Background: a moulded rinse tube on a window brush is open at both ends so that grit can be flushed out. Each end needs a closure that the user can take out and put back on the round.

- The bore is 6.2 mm at the mouth and narrows to 6.06 mm at 8 mm depth.
- The first water outlet begins 9.9 mm from the end and must stay open.
- The tube's end face is 10 x 9 mm; nothing should overhang it.
- Water at up to 4 bar pushes on the closure with 0.4 × π × 3.1² = 12 N.
- Always wet, outdoors, opened many times.
- Two per brush, 12,000 a year.

A soft bung needs no thread in the tube and no separate seal. It is moulded in TPU, which stretches and recovers each time it is taken out.

The shank is 6.6 mm under the head, 0.4 mm over the bore, and 8 mm long, so it ends about 2 mm short of the first outlet. Its last 1.5 mm tapers to 5.6 mm to lead it in. The inside is hollow, 3.6 mm across and open to the water, so pressure pushes the wall outward against the bore. Whether that grip holds 12 N on a wet bore is to be tested.

The 8.5 mm head is 1 mm thick, stays within the end face and gives an edge to prise. The mould parts under the head, which keeps flash off the sealing shank.

The part in CadQuery (millimetres):

```python
"""End plug. A soft bung, prised out to flush the bar; the water presses its hollow shank against the bore"""

import cadquery as cq

PLUG_D, PLUG_L, PLUG_HEAD_D, PLUG_HEAD_H, PLUG_BORE = 6.6, 8, 8.5, 1, 3.6

plug = (
    cq.Workplane("XZ")
    .polyline([
        (0, PLUG_HEAD_H), (PLUG_HEAD_D / 2, PLUG_HEAD_H), (PLUG_HEAD_D / 2, 0), (PLUG_D / 2, 0), (PLUG_D / 2 - 0.1, 1.5 - PLUG_L),
        (PLUG_D / 2 - 0.5, -PLUG_L), (PLUG_BORE / 2, -PLUG_L), (PLUG_BORE / 2 - 0.1, -1), (0, -1),
    ])
    .close()
    .revolve(360, (0, 0, 0), (0, 1, 0))
)

result = plug
```
